A robot's tablet stands on a bendable metal neck, 13 mm thick, which is steadied part of the way up by a saddle. This piece closes the saddle and grips the neck. The saddle's flat face lies 0.5 mm in front of the neck's axis and is 36 wide and 20 high. It has pilot holes for two 4.2 by 16 tapping screws with 8 mm heads, 12.5 either side of the neck. The neck leans about 5° rearward there. When someone re-bends it, it pushes on this piece with up to 50 N. Outdoors, two a year.

The leaning bore would be awkward to set up on a mill, and a printer makes it for nothing, so this is PA12 from the powder bed.

The cap matches the saddle at 36 by 20. Two wings 4 mm thick take the screws in 4.5 holes, and a hump 16 wide goes round the neck with at least 3 mm of wall behind it. The screw heads just clear the hump, by 0.5 mm.

Its face stops 0.5 mm behind the neck's axis, so 1 mm stays open to the saddle. With the bore at 13.05, the screws therefore squeeze the neck before the faces can meet. The 50 N is shared by two screws, 25 N each, which is little for threads in nylon. The hump's outer edges are rounded 4 mm, since hands and cables pass there.

The part in CadQuery (millimetres):

```python
"""Stay cap. Squeezes the neck into the saddle"""

import math
import cadquery as cq

CLEAR = {3: 3.4, 4: 4.5, 5: 5.5, 6: 6.6, 8: 9}  # clearance holes by thread
BAR = 25
HALF = BAR / 2
DECK_Z = 590
RISER_L = 105
HEAD_POST_L = 100
HEAD_Z = DECK_Z + RISER_L
HEAD_TOP = HEAD_Z + 2 * BAR + HEAD_POST_L
FOOT_T = 4
NECK_D = 13
FERRULE_L = 18
BALL_END_L = 36
NECK_PLATE_T = 3
NECK_X = 96
STAY_AT = (91, HEAD_TOP - HALF)  # where the long gooseneck is clamped to the head's top
STAY_H = 20
STAY_Y = 18
STAY_CAP_SCREW_Y = 12.5
STAY_GAP = 1
LONG_NECK = ([(NECK_X, HEAD_Z + BAR + NECK_PLATE_T), (94, 790), STAY_AT, (80, 935), (78, 985), (84, 1035), (102, 1081), (134, 1115), (212, 1156)], 90, 20)


def heading(angle):
    """The way at that angle from +X toward +Z."""
    return cq.Vector(math.cos(math.radians(angle)), 0, math.sin(math.radians(angle)))


def block(x0, x1, y0, y1, z0, z1):
    """A box between its faces."""
    return cq.Workplane("XY", origin=(x0, y0, z0)).box(x1 - x0, y1 - y0, z1 - z0, centered=False)


def neck_points(neck):
    """The points of the wound arm's middle line, from ferrule to ferrule, about its foot."""
    points, first, last = neck
    way = [cq.Vector(x - points[0][0], 0, z - points[0][1]) for x, z in points]
    return [heading(first) * FERRULE_L, *way[1:-1], way[-1] - heading(last) * BALL_END_L]


def neck_way(neck, at):
    """The way the wound arm runs at one of its points."""
    points = neck_points(neck)
    path = cq.Edge.makeSpline(points, tangents=[heading(neck[1]), heading(neck[2])])
    # the spline's parameter at a point is the sum of the chords before it
    chords = sum((b - a).Length for a, b in zip(points[:at], points[1:at + 1]))
    return path.tangentAt(chords, mode="parameter")


STAY_WAY = neck_way(LONG_NECK, LONG_NECK[0].index(STAY_AT))
STAY_CAP_SCREWS = [(side * STAY_CAP_SCREW_Y, 0) for side in (-1, 1)]

neck_hole = (
    cq.Workplane(cq.Plane(origin=STAY_WAY * -STAY_H, xDir=(0, 1, 0), normal=STAY_WAY))
    .circle((NECK_D + 0.05) / 2)
    .extrude(2 * STAY_H)
)
screw_holes = (
    cq.Workplane("YZ", origin=(-STAY_GAP / 2 - FOOT_T, 0, 0))
    .pushPoints(STAY_CAP_SCREWS)
    .circle(CLEAR[4] / 2)
    .extrude(FOOT_T)
)

cap = (
    block(-STAY_GAP / 2 - FOOT_T, -STAY_GAP / 2, -STAY_Y, STAY_Y, -STAY_H / 2, STAY_H / 2)
    .union(block(-NECK_D / 2 - FOOT_T, -STAY_GAP / 2, -8, 8, -STAY_H / 2, STAY_H / 2))
    .edges("|Z").edges("<X").fillet(4)
    .cut(neck_hole)
    .cut(screw_holes)
)

result = cap
```
